- Lies between three steel planet gears and the aluminium end cap of a small reducer, so that the gears do not rub the cap.
- Datum: the cap's floor.
- Floor: interrupted by screw counterbores up to 10 mm wide, and by a 17.55 mm hole in the middle.
- Planets: undersides at 0.45 mm; they sweep from 5.2 to 16.8 mm radius and need some axial play.
- Round the outside: a 34.1 mm seat in the ring gear, which leaves 0.5 mm of height.
- Through the middle: a turning pinion, 13.3 mm across its tips and 10.15 mm across its roots.
- Load: light rubbing only, in grease. The washer should also keep grease from the motor.
- 4,000 a year, at low cost.

With 0.45 mm under the planets, thin hard strip is the natural stock. Spring steel of 0.3 mm leaves 0.15 mm of play, resists the rubbing and bridges the 10 mm counterbores.

The outside is 33.9 mm. That covers the planets' whole outer sweep, 33.55 mm, and leaves 0.1 mm all round in the seat, which keeps the washer centred without any fastening. The 14 mm bore clears the pinion's tips by 0.35 mm, which holds most of the grease back. It is no seal: at the roots the gap is 1.9 mm, and some grease can creep along the teeth towards the motor.

It is a plain flat ring, so a compound die pierces and blanks it in one stroke. Bore and rim come out concentric, and tumbling takes off the burr.

CAD program (FreeCAD, mm):

```python
"""Wear washer."""

import FreeCAD as App
import Part
from FreeCAD import Vector

WASHER_SEAT_D = 34.1
WASHER_D, WASHER_BORE, WASHER_T = WASHER_SEAT_D - 0.2, 14, 0.3  # lets the pinion through and holds the grease back
outside = WASHER_D
bore = WASHER_BORE
thickness = WASHER_T

ring = Part.makeCylinder(outside / 2, thickness)
ring = ring.cut(Part.makeCylinder(bore / 2, thickness + 2, Vector(0, 0, -1)))

result = ring
Part.show(result)
```
